Design the spring that closes the finger of a microscope's slide holder. It sits round the finger's pivot, under a cap. Heights are from the holder's top face.

- Post: 5.1 mm at its widest. The cap's skirt is 13.8 mm inside, and its ceiling is at 5.3 mm.
- The finger's top face is at 1.25 mm.
- Fixed pin: 1.5 mm thick, centre 5.9 mm from the axis, 3.5 mm high.
- Finger's pin: same thickness and radius, 5 mm high. Seen from above, it stands 165° clockwise from the fixed pin when closed, and moves 28° further clockwise to open.
- The spring must drive the finger anticlockwise. With a slide in, 5° open, it should press on the glass 38 mm out with 0.7 to 1.2 N.
- Opening by a tab 20 mm out must take no more than 3 N.
- Wiped with 70% ethanol; 5 to 40 °C; ten years of class use.
- Quantity: 20,000 a year.

About 1 N at 38 mm asks for some 35 N mm from a spring that has only 4 mm of height. A torsion coil on the pivot does it: 0.8 mm stainless wire, 7 mm mean diameter, 3.25 turns. Coiled it stands 3.6 mm high, and its straight legs are 4.6 mm long.

Its rate is 190000 x 0.8⁴ / (10.8 x 7 x 3.25) = 317 N mm a turn, or 0.88 a degree. It is wound 40° slacker than it is drawn, which is as fitted, with the coil centred on the post. In use the two pins push its legs at right angles to each other, so the coil shifts by its 0.55 mm of play and leans on the post. That takes each leg 0.4 mm away from its pin, at a lever of 3.6 mm, and lets out about 12° in all. It leaves 25 N mm closed, 29 with a slide in and 49 fully open, which is about 0.8 N on the glass and 2.5 N at the tab.

It is left-handed, with the upper leg on the finger's pin, so opening winds it tighter, the way a torsion spring should be loaded. The bore shrinks from 6.2 to about 6.0 mm and stays wider than the post, so it can't jam there. The lower leg stays low because the fixed pin is short.

Fully open, the bending stress is 32 x 49 / (π x 0.8³) = 975 MPa, which hard-drawn wire this thin can carry.

CAD program (build123d, mm):

```python
"""Finger spring, as fitted. z = 0 is the middle of the wire at the foot of the coil, 1.85 mm above the holder's top face."""

from build123d import *

COIL_R, COIL_WIRE, COIL_TURNS, COIL_PITCH, COIL_LEG = 3.5, 0.8, 3.25, 0.85, 4.6

with BuildPart() as spring:
    with BuildLine() as path:
        coil = Helix(COIL_PITCH, COIL_PITCH * COIL_TURNS, COIL_R, lefthand=True)
        lead = Line(coil @ 0 - (coil % 0) * COIL_LEG, coil @ 0)
        Line(coil @ 1, coil @ 1 + (coil % 1) * COIL_LEG)
    with BuildSketch(Plane(lead @ 0, z_dir=lead % 0)):
        Circle(COIL_WIRE / 2)
    sweep(path=path.wire())

result = spring.part
```
